This piece closes a mini quadcopter from below and carries its battery. Datum: floor under the rotors' centre, nose −y, mm.

- Upper shell: seam z 27; body x ±12.4 to ±12.8, tail y 48; rings 48/58 diameter at (±37, ±27); 3.2 bosses, 0.5 below seam, for 1.4 screws at (±15.7, ±42.8), (±16.8, ±6.8).
- Arms: 45° inward, 4 wide, lead grooves open below from radius 5.75; underside z 19.6 at radius 4, 24.2 at 25; roots reach z 24.1, 5.2–10 wide.
- Motor feet: snapped on from below after this piece; each ends in a ledge at z 18.95, radius 5.6–6.7, under the start of the lead groove.
- Battery, from the tail: rails from y −13, necks x ±6.3, flanges x ±7.95, z 24.1–25.1; lug 6 wide to z 26.7; 6 N.
- Chin: top z 23; screw ears z 19.5 at (±6.8, −27.4), with recesses 3.4 across and 0.5 deep for this piece's bosses; camera between, with a 5 square foam pad that this piece presses from z 23.85 down to 23; camera lead rises at (0, −24); supply leads at (−5.4, −19.3), their plug 5.6 × 2.6.
- Nose: x ±12.5 ahead of y −35.5; 5.4 wide lead.
- Lamp boards: z 26.4, x ±21–34; light shows through.
- 200,000 yearly.

The lamps must show through and the piece is a broad tray, so I mould it in lightly pigmented ABS with walls of 0.9 mm.

Eight tight screw seats would fight each other as the moulding shrinks. One round seat at (15.7, −42.8) has 0.1 mm of play on its boss, and a slot at (15.7, 42.8) fixes the angle. The other six have 0.4 mm.

Four tongues reach out under the arms and close the lead grooves.

The battery hangs on six tabs, each 6 mm long. They reach in to x ±6.5 under flanges that end at ±7.95, an overlap of 1.45 mm, and carry about 1 N each. Their tail ends are ramped so that the rails enter easily. Windows above the tabs let the core form their upper faces, which saves slides. A recess at the tail takes the lug, and three large windows lighten the bay's roof. A hatch at the front passes the camera's lead.

CAD program (CadQuery, mm):

```python
"""Lower frame."""

import math
import cadquery as cq

THIN_WALL, WALL, THICK_WALL = 0.9, 1.0, 1.2
DRAFT = 1.0
PLAY = 0.2
CATCH_PLAY = 0.3  # beside and ahead of the battery's tail lug
DECK = 23  # underside of the lower frame
FRAME_FLOOR = DECK + THIN_WALL
SEAM = 27  # between upper shell and lower frame
ROTOR_X, ROTOR_Y = 37, 27
RING_OUT = 29
RING_IN = 24
RING_TOP = 31.4
ARM_ANGLE = 45
ARM_W = 4
COVER_GAP = 0.02
ARM_ROWS = [(4, 19.6, 23.5), (RING_IN + WALL, 24.2, 28.7)]  # radius, bottom, top
ROOT_LOW = FRAME_FLOOR + PLAY  # underside of each arm's root
HAUNCH = (2.6, 5)
CHANNEL_OUT = 5.6
HULL_HALF = 12.8
TAIL_Y = 48
TAIL_HALF = 10
TAIL_START = 35
TAIL_ROUND = 5.5
PAD_X = 12.5
SCREW_D = 1.4
PILOT_D = 1.1
SINK_D = 3.1
BOSS_D = 3.2
SPIGOT_L = 0.5
FRAME_SCREWS = [(side * x, end * y) for x, y in ((15.7, 42.8), (16.8, 6.8)) for side in (1, -1) for end in (1, -1)]
FRAME_SCREW_Z = SEAM - SPIGOT_L - 1.5
FRAME_PILOT, FRAME_SLOT = FRAME_SCREWS[1], FRAME_SCREWS[0]  # one round seat and one slot locate the frame
PILOT_PLAY, SEAT_PLAY = 0.1, 0.4  # on the diameter, at those two and at the other six
FRAME_ROUND = 1
WEB_END, WEB_RAMP = 44, 3.2
ARC_END, ARC_RAMP = -4.5, 6.5  # where the frame starts to run out under each ring, from the line square to the arm, and over what length
BAY_HALF, BAY_FRONT, BAY_TOP = 8.2, -13, 25.6
BAY_TABS, TAB_L, TAB_W = (-7, 17, 38), 6, 1.7
RAMP_L, RAMP_H = 1.8, 0.7  # lead-in of the tabs
TAIL_LUG_W = 6
BAY_WINDOWS, BAY_WINDOW_W, BAY_WINDOW_L = (-2.5, 16, 34.5), 14, 17.3
CAMERA_W = 8
FLEX_SLOT = 5.4
CHIN_FRONT = -35.5
FLOW_Y = -27.4
CHIN_SCREW_X = 6.8
CHIN_BOSS_TOP = 19.5
BULKHEAD_Y = -20.7
POWER_X = -5.4
POWER_PITCH = 2.5
FOAM_W = 5
LAMP_PEGS = (23.2, 26.8)
LAMP_Z = 26.4


def slope(degrees):
    return math.tan(math.radians(degrees))


def level(z):
    return cq.Plane.named("XY", origin=(0, 0, z))


def across(y):
    """The x-z plane at y; it faces the nose."""
    return cq.Plane.named("XZ", origin=(0, y, 0))


def upright(x):
    """The y-z plane at x."""
    return cq.Plane.named("YZ", origin=(x, 0, 0))


def outline(corners, plane):
    """A face through corners (u, v) or (u, v, radius)."""
    points = [plane.toWorldCoords((c[0], c[1])) for c in corners]
    face = cq.Face.makeFromWires(cq.Wire.makePolygon(points, close=True))
    for c, point in zip(corners, points):
        if len(c) > 2:
            corner = min(face.Vertices(), key=lambda v: (v.Center() - point).Length)
            face = face.fillet2D(c[2], [corner])
    return face


def both(half):
    """The corners of an outline that is symmetric about u = 0."""
    return [*half, *((-c[0], *c[1:]) for c in reversed(half))]


def lengthwise(half):
    """The corners of an outline that is symmetric about v = 0."""
    return [*half, *((c[0], -c[1], *c[2:]) for c in reversed(half))]


def oblong(u0, u1, v0, v1, plane):
    return outline([(u0, v0), (u1, v0), (u1, v1), (u0, v1)], plane)


def prism(face, way, degrees=0):
    """The face drawn out along a vector, narrowing as it goes if degrees is positive."""
    return cq.Solid.extrudeLinear(face, cq.Vector(*way), degrees)


def group(solids):
    return cq.Workplane().newObject(solids)


def post(at, d, length, degrees=DRAFT / 2, way=(0, 0, 1)):
    """A round post or cored hole: d at its start, narrowing along its way (widening if degrees is negative)."""
    return cq.Solid.makeCone(d / 2, d / 2 - length * slope(degrees), length, cq.Vector(*at), cq.Vector(*way))


def rotor_place(side, end, z=0):
    """A rotor's axis, with x along its arm."""
    angle = math.degrees(math.atan2(-end * slope(ARM_ANGLE), -side))
    return cq.Location(cq.Vector(side * ROTOR_X, end * ROTOR_Y, z), cq.Vector(0, 0, 1), angle)


POD_PLACES = [rotor_place(side, end) for side in (1, -1) for end in (1, -1)]


def guard(inset):
    """The two rings of the left side and the web between them."""
    floor = DECK + inset
    lean = (SEAM - floor) * slope(DRAFT)
    inner, outer, rounding = RING_IN + inset, RING_OUT - inset, FRAME_ROUND - 0.6 * inset
    profile = [(inner + lean, floor, rounding), (outer - lean, floor, rounding), (outer, SEAM), (inner, SEAM)]
    ring = cq.Workplane(obj=cq.Solid.revolve(outline(profile, across(0)), 360, cq.Vector(0, 0, 0), cq.Vector(0, 0, 1)))
    near, far = 11, 50  # the web starts inside the tray and is trimmed later
    return (
        cq.Workplane(level(floor))
        .center((near + far) / 2, 0)
        .rect(far - near, 2 * ROTOR_Y)
        .extrude(SEAM - floor)
        .cut(
            cq.Workplane(level(floor))
            .pushPoints([(ROTOR_X, ROTOR_Y), (ROTOR_X, -ROTOR_Y)])
            .circle((RING_IN + RING_OUT) / 2)
            .extrude(SEAM - floor)
        )
        .union(ring.translate((ROTOR_X, ROTOR_Y, 0)))
        .union(ring.translate((ROTOR_X, -ROTOR_Y, 0)))
    )


def tail_plan(inset, z, front):
    """The fuselage's plan, which closes in toward the tail."""
    half, corner = HULL_HALF + 1 - inset, (TAIL_HALF - inset / 2, TAIL_Y - inset, TAIL_ROUND - inset)
    return outline(both([(half, front), (half, TAIL_START - inset / 4, 20), corner]), level(z))


def arm_bottom(r):
    (r0, z0, _), (r1, z1, _) = ARM_ROWS
    return z0 + (z1 - z0) * (r - r0) / (r1 - r0)


def haunch(grow=0.0):
    """Where the seam dips beside an arm, seen along it."""
    low, high = (half + grow for half in HAUNCH)
    corners = both([(low, ROOT_LOW - grow), (high, SEAM - 0.1), (high + 0.05, RING_TOP)])
    return prism(outline(corners, upright(RING_IN - 2)), (4, 0, 0))


def frame_body(inset):
    """The lower frame's tray under the fuselage, the webs and the inboard arcs of the rings."""

    def reach(z, share):
        web, arc = WEB_END + share * WEB_RAMP - 1.5 * inset, (ARC_END + share * ARC_RAMP - 2.3 * inset) * math.sqrt(2)
        half = [(5, ROTOR_Y + ROTOR_X - 5 + arc), (ROTOR_X, ROTOR_Y + arc), (web, ROTOR_Y / 2)]
        return outline(lengthwise(half), level(z)).outerWire()

    floor, front = DECK + inset, CHIN_FRONT + 0.1 + inset
    side = guard(inset).intersect(
        cq.Workplane(obj=cq.Solid.makeLoft([reach(DECK, 0), reach(SEAM - 0.9, 0.9), reach(SEAM, 0.91)], True))
    )
    # The chin's room widens downward
    lean = (SEAM - DECK) * slope(DRAFT)
    half = PAD_X + 0.1 + 9 * inset + lean
    chin = prism(oblong(-half, half, -60, front + lean, level(DECK)), (0, 0, SEAM - DECK), DRAFT)
    return (
        cq.Workplane(obj=prism(tail_plan(inset, SEAM, front), (0, 0, floor - SEAM), DRAFT))
        .intersect(cq.Workplane().box(2 * (12.3 - inset), 120, 60))
        .union(side)
        .union(side.mirror("YZ"))
        .cut(group([chin]))
    )


def bay(inset):
    """The channel that the battery's rails run in, or with an inset its housing."""
    plan = oblong(-BAY_HALF - inset, BAY_HALF + inset, BAY_FRONT - inset, 55, level(DECK))
    return cq.Workplane(obj=prism(plan, (0, 0, BAY_TOP + inset - DECK), DRAFT))


def frame_rooms(inset):
    """The tray's hollow, open toward the upper shell."""
    columns = [post((x, y, SEAM), SINK_D + 2 * inset + 0.2, SEAM - DECK, -DRAFT, (0, 0, -1)) for x, y in FRAME_SCREWS]
    return frame_body(inset).cut(bay(inset)).cut(group(columns))


def tab_windows():
    """The openings through which the tabs of the bay, and their ramps, are cored."""
    top, half = DECK + WALL, TAB_L / 2 + 0.1
    sides = [[(y - half, SEAM), (y - half, top), (y + half - RAMP_L, top), (y + half, top - RAMP_H), (y + half, SEAM)] for y in BAY_TABS]
    return group([prism(outline(corners, upright(side * BAY_HALF)), (-side * (TAB_W + 0.1), 0, 0)) for corners in sides for side in (1, -1)])


def lead_gap():
    """Lets the front camera's lead through the frame's front wall."""
    half = FLEX_SLOT / 2 + 0.3
    corners = both([(half, FRAME_FLOOR, 0.5), (half + 0.6, SEAM)])
    return cq.Workplane(obj=prism(outline(corners, across(CHIN_FRONT - 1)), (0, 3, 0)))


def arm_cover():
    """A tongue of the frame that shuts the leads into an arm; the foot holds its tip."""
    ends = [(r, arm_bottom(r)) for r in (CHANNEL_OUT + 0.15, RING_IN + 0.8)]
    sections = [outline(both([(ARM_W / 2 - 0.05, z - WALL + 0.05, 0.5), (ARM_W / 2, z - COVER_GAP)]), upright(r)) for r, z in ends]
    return cq.Solid.makeLoft([section.outerWire() for section in sections])


def make_lower_frame():
    """Closes the upper shell and its arms from below and carries the battery's bay."""
    floor, down = FRAME_FLOOR, (0, 0, -1)
    frame = frame_body(0).cut(frame_rooms(THIN_WALL)).cut(bay(0)).cut(lead_gap())
    cover, dip = arm_cover(), haunch(0.1)
    frame = frame.union(group([cover.moved(place) for place in POD_PLACES]))
    frame = frame.cut(group([dip.moved(place) for place in POD_PLACES]))

    # Tabs that the battery hangs on, and the recess for its tail lug
    inner, outer = BAY_HALF - TAB_W, BAY_HALF + 0.5
    tabs = []
    for y in BAY_TABS:
        front, rear = y - TAB_L / 2, y + TAB_L / 2
        plan = [(inner, front), (outer, front), (outer, rear), (inner + RAMP_H, rear), (inner, rear - RAMP_L)]
        tabs += [prism(outline([(side * u, v) for u, v in plan], level(DECK)), (0, 0, WALL)) for side in (1, -1)]
    frame = frame.union(group(tabs)).cut(tab_windows())
    half = TAIL_LUG_W / 2 + CATCH_PLAY
    recess = oblong(-half, half, TAIL_Y - 2 * CATCH_PLAY - THICK_WALL, TAIL_Y + 1, level(BAY_TOP))
    frame = frame.cut(group([prism(recess, (0, 0, SEAM - BAY_TOP))]))

    # Lightening windows in the bay's roof
    frame = frame.cut(
        cq.Workplane(level(BAY_TOP))
        .pushPoints([(0, y) for y in BAY_WINDOWS])
        .rect(BAY_WINDOW_W, BAY_WINDOW_L)
        .extrude(WALL + 0.1)
        .edges("|Z")
        .fillet(2)
    )

    # Sunk seats of the screws
    frame = frame.cut(group([post((x, y, FRAME_SCREW_Z), SINK_D, 3, -DRAFT, down) for x, y in FRAME_SCREWS]))
    frame = frame.cut(cq.Workplane(level(SEAM)).pushPoints(FRAME_SCREWS).circle((SCREW_D + SEAT_PLAY) / 2).extrude(-3))
    frame = frame.cut(
        cq.Workplane(level(SEAM))
        .pushPoints([at for at in FRAME_SCREWS if at not in (FRAME_PILOT, FRAME_SLOT)])
        .circle((BOSS_D + SEAT_PLAY) / 2)
        .pushPoints([FRAME_PILOT])
        .circle((BOSS_D + PILOT_PLAY) / 2)
        .pushPoints([FRAME_SLOT])
        .slot2D(BOSS_D + SEAT_PLAY, BOSS_D + PILOT_PLAY, 90)
        .extrude(-SPIGOT_L)
    )

    # Ribs under the lamp boards
    frame = frame.union(
        cq.Workplane(level(floor))
        .pushPoints([(side * x, 0) for x in (sum(LAMP_PEGS) / 2, LAMP_PEGS[1] + 4) for side in (1, -1)])
        .rect(WALL, 3)
        .extrude(LAMP_Z - floor)
    )

    # Bosses for the chin
    for side in (1, -1):
        foot = (side * CHIN_SCREW_X, FLOW_Y, CHIN_BOSS_TOP - SPIGOT_L)
        frame = frame.union(group([post(foot, BOSS_D, DECK - foot[2] + 0.1, -DRAFT)]))
        frame = frame.cut(group([post(foot, PILOT_D, floor - foot[2] + 0.1, 0.7)]))

    # Hatch for the downward camera's lead and the supply plug, and a side slot for that plug's leads
    hatch = CAMERA_W + 1.2
    frame = frame.cut(
        cq.Workplane(level(DECK))
        .center(0, FLOW_Y + FOAM_W / 2 + 0.1 + hatch / 2)
        .rect(hatch, hatch)
        .extrude(WALL + 0.1)
        .edges("|Z")
        .fillet(1)
    )
    return frame.cut(
        cq.Workplane(level(DECK))
        .center(POWER_X, BULKHEAD_Y + 1.4)
        .slot2D(POWER_PITCH + 2.4, 2.4)
        .extrude(WALL + 0.1)
    )


result = make_lower_frame()
```
